Main shell of a rocket-shaped racing quadcopter: it covers the battery, fairs four motor arms and carries the hinged nose. Datum is the centre of its lower face, z toward the nose.

A flat metal cross lies under that face. M3 screws come up through it at radius 83 on the diagonals. Motor axes are at radius 99.7 on the diagonals; their screw heads fill a 21.7 mm circle, 1.7 high. Inside, a plate on the cross, 58.7 mm across at z 0, centres the shell. The battery guide stands on it. Its four sides are flat, and their edges touch a circle 55.3 mm across at z 136, where they reach x −23.8; on the +x side the guide ends at z 104. The battery's sled comes out through the rim and reaches from x −21.6 to 20.4.

The nose's rim, 58.4 across, sits at z 144. Both its pins run along y at z 136: the hinge at x 25.9 (2 mm pin, lug 10 wide, 5.7 thick), the latch at x −25.9 (1.5 mm pin, tab 6.6 wide). Open at 115 degrees, the nose must take 20 N at 70 mm from the hinge.

Motors push 11 N each. Cooling air enters low on both y sides. Full sun. 300 a year, tooling over three years.

A shell this large, wanted 900 times over the tool's life, is worth a mould. I choose ASA for the sun. The tube is 1.4 to 1.7 mm thick and tapers from 62 to 58.4 mm outside. The bore tapers too, which gives the long core its draft and leaves 0.25 mm at the plate's rim and at the guide's edges.

Four hollow fins, 11 mm thick at the lower face with 1.3 mm walls, sweep back to the pods. A pod is 24.6 mm across with a 1 mm wall, because the screw heads need 21.7. A boss in each fin takes a brass M3 insert at radius 83.

The open nose is the hard case. Its lug lies on a sloping floor that bears at most 5 mm from the pin, so the floor sees at least 20 x 70 / 5 = 280 N. A pocket 17 mm wide, on two gussets, surrounds the lug, and its cheeks carry the pin.

Four slots of 3 x 14 mm on each side let air in. They face ±y like the pin holes, so one slide a side forms both.

The part in FreeCAD (millimetres):

```python
"""Finned body."""

import math
import FreeCAD as App
import Part
from FreeCAD import Vector

DIAGONALS = (45, 135, 225, 315)  # fins, arms and motors
BODY_L = 143.4
SEAM_GAP = 0.6
ROTOR_PITCH = 141  # between neighbouring axes
ARM_R = ROTOR_PITCH / math.sqrt(2)
DRAFT, SHUT_OFF = 0.6, 3
OVERRUN = 1  # fins, pods and rooms are drawn this far past the joint face
BODY_R, SHOULDER_R = 31, 29.65  # the tube tapers all the way, for draft
BODY_WALL = 1.4
COLLAR_Z, COLLAR_STEP, SEAM_R = 128, 0.25, 29.2
BORE_R = SEAM_R - BODY_WALL  # at the rim
FIN_TOP = 95.8  # where the leading edge leaves the tube
FIN_SWEEP = 51.4
FIN_T, FIN_EDGE = 11, 1.4
FIN_WALL, FIN_HOLLOW = 1.3, 0.85  # the share of the chord that is hollow
BLEND_R = 4  # between fuselage and fin, at the joint; it dies away toward the fin's top
LEDGE_FROM, LEDGE_W, LEDGE_H = 76, 13, 2.8  # the fin's foot flares toward the pod
POD_R, POD_L, POD_TIP_R = 12.3, 28.5, 0.6
POD_WALL = 1  # leaves room for the heads of the motor's screws
VENT_COUNT, VENT_PITCH, VENT_W, VENT_L, VENT_Z = 4, 8, 3, 14, 11
FRAME_SCREW_R, FIN_BOSS_L = 83, 8
PIN_X, PIN_DROP = 25.9, 8  # hinge pin at +x, latch pin at -x, both this far under the nose's rim
PIN_Z = BODY_L + SEAM_GAP - PIN_DROP
PIN_SINK, LUG_PLAY = 0.5, 0.3  # countersinks lead the pointed latch pin from hole to hole
HINGE_W, HINGE_R = 10, 2.85
HINGE_BOX_W, HINGE_BOX_H, GUSSET_H, GUSSET_T = 17, 14, 14, 1.4  # the body's pocket round the lug
HINGE_PIN_D = 2
HINGE_PLAY = 0.3
NOSE_SWING = 115
TAB_W, TAB_FLARE, LATCH_DEPTH = 6.6, 1.8, 10.6
CHEEK_X = 23.6  # the inner face of the latch's tab and block
LATCH_WIRE = 1.5
LATCH_PLAY = 0.5
SLED_RIGHT = 20.4
BAY_PLAY = 0.4
INSERT_L = 4


def polygon(points):
    """A closed wire through the points."""
    return Part.makePolygon(points + points[:1])


def turned(points):
    """A solid of revolution from a polygon of (radius, height)."""
    face = Part.Face(polygon([Vector(r, 0, z) for r, z in points]))
    return face.revolve(Vector(0, 0, 0), Vector(0, 0, 1), 360)


def drafted(points, z, height, draft):
    """A prism on a convex, counter-clockwise polygon at height z; its sides lean inward by the draft angle."""
    inset = height * math.tan(math.radians(draft))
    foot = [Vector(x, y, z) for x, y in points]
    top = []
    for before, corner, after in zip(foot[-1:] + foot[:-1], foot, foot[1:] + foot[:1]):
        a, b = (corner - before).normalize(), (after - corner).normalize()
        top.append(corner + Vector(0, 0, height) + (b - a) * (inset / a.cross(b).z))
    return Part.makeLoft([polygon(foot), polygon(top)], True, True)


def drafted_box(x, y, length, width, z, height, draft):
    """A drafted prism on a rectangle centred on (x, y)."""
    corners = [(x + i * length / 2, y + j * width / 2) for i, j in ((-1, -1), (1, -1), (1, 1), (-1, 1))]
    return drafted(corners, z, height, draft)


def on_diagonals(shape):
    return [shape.rotated(Vector(0, 0, 0), Vector(0, 0, 1), angle) for angle in DIAGONALS]


def ogive(wall):
    """The pod: an ogive with a blunt tip, or the room one wall inside it. It starts under the joint face, which gives its foot draft."""
    arc = (POD_R**2 + (POD_L + OVERRUN) ** 2) / (2 * POD_R)
    height = lambda r: math.sqrt((arc - wall) ** 2 - (r + arc - POD_R) ** 2) - OVERRUN
    foot = Vector(POD_R - wall, 0, -OVERRUN)
    tip = Vector(POD_TIP_R, 0, height(POD_TIP_R))
    side = Part.Arc(foot, Vector(POD_R / 2, 0, height(POD_R / 2)), tip).toShape()
    rest = Part.makePolygon([tip, Vector(0, 0, tip.z), Vector(0, 0, -OVERRUN), foot])
    face = Part.Face(Part.Wire([side] + rest.Edges))
    return face.revolve(Vector(0, 0, 0), Vector(0, 0, 1), 360)


def fin_chord(radius):
    return FIN_TOP - (radius - BODY_R) * math.tan(math.radians(FIN_SWEEP))


def fin_half(radius, z):
    """Half the fin's thickness."""
    share = z / fin_chord(radius)
    return FIN_T / 2 - (FIN_T - FIN_EDGE) / 2 * share * (0.3 + 0.7 * share)


def two_arcs(points):
    """A closed wire: the arc through three points, its mirror image in y, and the lines between their ends."""
    a, b, c = points
    d, e, f = [Vector(p.x, -p.y, p.z) for p in points]
    return Part.Wire([
        Part.Arc(a, b, c).toShape(),
        Part.makeLine(c, f),
        Part.Arc(f, e, d).toShape(),
        Part.makeLine(d, a),
    ])


def fin_section(radius, wall):
    """The front half of a biconvex aerofoil, at that distance from the fuselage's axis."""
    top = fin_chord(radius) * (FIN_HOLLOW if wall else 1)
    return two_arcs([Vector(radius, fin_half(radius, z) - wall, z) for z in (-OVERRUN, top / 2, top)])


def blend_section(z, tube_r, half, radius):
    """The two coves between the fuselage and a fin of that half thickness; their edges dip just under both skins."""
    dip = 0.15
    centre = Vector(math.sqrt((tube_r + radius) ** 2 - (half + radius) ** 2), half + radius, 0)
    to_fin = Vector(0, -1, 0)
    to_tube = centre * (-1 / centre.Length)
    ways = [to_fin, (to_fin + to_tube).normalize(), to_tube]
    cove = [centre + way * (radius + depth) for way, depth in zip(ways, (dip, 0, dip))]
    return two_arcs([Vector(p.x, p.y, z) for p in cove])


def tab_outline(play):
    """The latch's tab as seen from outside, hanging from z = 0; it flares at its root."""
    half = TAB_W / 2 + play
    side = [(half + TAB_FLARE, 0), (half + 0.1, -TAB_FLARE - play / 2), (half, -LATCH_DEPTH)]
    points = side + [(-y, z) for y, z in reversed(side)]
    return Part.Face(polygon([Vector(-CHEEK_X + play, y, z) for y, z in points]))


def tube_r(z):
    return BODY_R - (BODY_R - SHOULDER_R) * z / COLLAR_Z


def body_bore(play):
    return turned([(0, -OVERRUN), (BODY_R - BODY_WALL - play, -OVERRUN), (BORE_R - play, BODY_L), (0, BODY_L)])


def body_notches():
    """Where the nose's lug and tab pass through the rim."""
    reach = HINGE_R + LUG_PLAY
    # the open nose's lug lies flat on the sloping floor
    pin = Vector(PIN_X, -HINGE_W, PIN_Z)
    swing = math.radians(NOSE_SWING)
    down = Vector(math.cos(swing), 0, -math.sin(swing))
    out = Vector(math.sin(swing), 0, math.cos(swing))
    floor = pin + down * HINGE_R + out * math.sqrt(reach**2 - HINGE_R**2)
    floor_end = pin + down * HINGE_R + out * 10
    left = pin + Vector(-reach, 0, 0)
    round_side = Part.Arc(left, pin + Vector(-1, 0, -1) * (reach / math.sqrt(2)), floor).toShape()
    rest = Part.makePolygon([
        floor,
        floor_end,
        Vector(floor_end.x, -HINGE_W, PIN_Z + PIN_DROP),
        pin + Vector(-reach - 0.1, 0, PIN_DROP),
        left,
    ])
    hinge = Part.Face(Part.Wire([round_side] + rest.Edges)).extrude(Vector(0, 2 * HINGE_W, 0))
    hinge = hinge.common(drafted_box(0, 0, 3 * BODY_R, HINGE_W + LUG_PLAY, PIN_Z - PIN_DROP, 2 * PIN_DROP, -DRAFT))

    tab = tab_outline(LUG_PLAY).translated(Vector(0, 0, BODY_L + SEAM_GAP)).extrude(Vector(-10, 0, 0))

    mouth, far = (LATCH_WIRE + LATCH_PLAY) / 2, TAB_W / 2 + LUG_PLAY
    # leads the latch pin into the far hole; open upward, so that it draws
    sink = Part.makeCone(mouth + PIN_SINK, mouth, PIN_SINK, Vector(-PIN_X, far, PIN_Z), Vector(0, 1, 0))
    wide = mouth + 2 * PIN_SINK
    sink_top = drafted(
        [
            (-PIN_X - wide, far - PIN_SINK),
            (-PIN_X + wide, far - PIN_SINK),
            (-PIN_X + mouth, far + PIN_SINK),
            (-PIN_X - mouth, far + PIN_SINK),
        ],
        PIN_Z, PIN_DROP, -DRAFT,
    )
    # core out the latch's block
    cores = [Part.makeCone(0.9, 1.1, 5, Vector(-PIN_X, side * (far + 4), BODY_L - 5)) for side in (1, -1)]
    return hinge.multiFuse([tab, sink, sink_top] + cores)


def body_skin():
    fin = Part.makeLoft([fin_section(r, 0) for r in (BODY_R - 4, ARM_R - 4)], True, True)
    coves = [(z, BLEND_R * (1 - (z / FIN_TOP) ** 4)) for z in range(-OVERRUN, 90, 15)]
    sections = [blend_section(z, tube_r(z), fin_half(tube_r(z) + r, z), r) for z, r in coves]
    blend = Part.makeLoft(sections, True, False, False, 8)
    ledge = drafted(
        [(LEDGE_FROM, FIN_T / 2 - 0.5), (LEDGE_FROM, 0.5 - FIN_T / 2), (ARM_R - 9, -LEDGE_W / 2), (ARM_R - 9, LEDGE_W / 2)],
        -OVERRUN, LEDGE_H + OVERRUN, 2,
    )
    pod = ogive(0).translated(Vector(ARM_R, 0, 0))
    fin = fin.fuse(blend).fuse(ledge).fuse(pod)

    skin = turned([(0, 0), (BODY_R, 0), (SHOULDER_R, COLLAR_Z - COLLAR_STEP), (SHOULDER_R - COLLAR_STEP, COLLAR_Z), (SEAM_R, BODY_L), (0, BODY_L)])
    skin = skin.multiFuse(on_diagonals(fin))
    below = Part.makeBox(2 * ROTOR_PITCH, 2 * ROTOR_PITCH, 5 * OVERRUN, Vector(-ROTOR_PITCH, -ROTOR_PITCH, -5 * OVERRUN))
    return skin.cut(below).cut(body_notches())


def body_room():
    front, foot, core = SLED_RIGHT + BAY_PLAY, BODY_L - HINGE_BOX_H, FIN_HOLLOW * fin_chord(FRAME_SCREW_R)
    fin = Part.makeLoft([fin_section(r, FIN_WALL) for r in (BODY_R - 6, ARM_R - 4)], True, True)
    fin = fin.fuse(ogive(POD_WALL).translated(Vector(ARM_R, 0, 0)))
    # boss for the frame screw
    fin = fin.cut(drafted_box(FRAME_SCREW_R, 0, FIN_BOSS_L, FIN_T, -OVERRUN, FIN_TOP / 2, -DRAFT))
    # the M3 insert's hole, cored on above it
    hole = turned([(0, -OVERRUN), (2, -OVERRUN), (2, INSERT_L), (1.85, INSERT_L), (1.6, core / 2), (0.6, core), (0, core)])
    fin = fin.fuse(hole.translated(Vector(FRAME_SCREW_R, 0, 0)))

    run = BORE_R - front
    slope = Part.Face(polygon([
        Vector(front - run, -HINGE_BOX_W, foot + GUSSET_H),
        Vector(front + 2 * run, -HINGE_BOX_W, foot - 2 * GUSSET_H),
        Vector(front + 2 * run, -HINGE_BOX_W, foot + GUSSET_H),
    ])).extrude(Vector(0, 2 * HINGE_BOX_W, 0))
    gussets = [
        drafted_box(front + 5.3, side * (HINGE_BOX_W / 2 - GUSSET_T), 10, GUSSET_T, foot - GUSSET_H, GUSSET_H, -DRAFT).common(slope)
        for side in (1, -1)
    ]

    room = body_bore(0).multiFuse(on_diagonals(fin))
    # the pocket round the hinge's notch, whose sides carry the pin
    room = room.cut(drafted_box(front + 0.15 + 5, 0, 10, HINGE_BOX_W, foot, HINGE_BOX_H, -DRAFT))
    for gusset in gussets:
        room = room.cut(gusset)
    # the latch's block leans, where the mould's halves shut in its notch
    deep = LATCH_DEPTH + 1
    block = Part.Face(polygon([
        Vector(-CHEEK_X, -BODY_R, BODY_L),
        Vector(-BODY_R, -BODY_R, BODY_L),
        Vector(-BODY_R, -BODY_R, BODY_L - deep),
        Vector(-CHEEK_X - deep * math.tan(math.radians(SHUT_OFF)), -BODY_R, BODY_L - deep),
    ])).extrude(Vector(0, 2 * BODY_R, 0))
    return room.cut(block)


def vent_section(x, y, r):
    """An upright slot with ends of radius r."""
    h = (VENT_L - VENT_W) / 2
    at = lambda dx, dz: Vector(x + dx, y, VENT_Z + dz)
    return Part.Wire([
        Part.Arc(at(r, h), at(0, h + r), at(-r, h)).toShape(),
        Part.makeLine(at(-r, h), at(-r, -h)),
        Part.Arc(at(-r, -h), at(0, -h - r), at(r, -h)).toShape(),
        Part.makeLine(at(r, -h), at(r, h)),
    ])


def body_side_holes(side):
    """The four vents and the ends of the two pin holes in the +y or -y wall."""
    holes = []
    start, depth = BODY_R - 6, 7
    flare = depth * math.tan(math.radians(DRAFT))
    for i in range(VENT_COUNT):
        x = (i - (VENT_COUNT - 1) / 2) * VENT_PITCH
        inner = vent_section(x, side * start, VENT_W / 2)
        outer = vent_section(x, side * (start + depth), VENT_W / 2 + flare)
        holes.append(Part.makeLoft([inner, outer], True, True))
    for x, d, start in ((PIN_X, HINGE_PIN_D + HINGE_PLAY, HINGE_W / 2), (-PIN_X, LATCH_WIRE + LATCH_PLAY, TAB_W / 2)):
        base = Vector(x, side * start, PIN_Z)
        pin = Part.makeCylinder(d / 2, 17, base, Vector(0, side, 0))
        holes.append(pin.rotated(base, Vector(0, 1, 0), -90))  # keeps the seam off the wall's side
    return holes


body = body_skin().cut(body_room())
for side in (1, -1):
    for hole in body_side_holes(side):
        body = body.cut(hole)

result = body.removeSplitter()
Part.show(result)
```
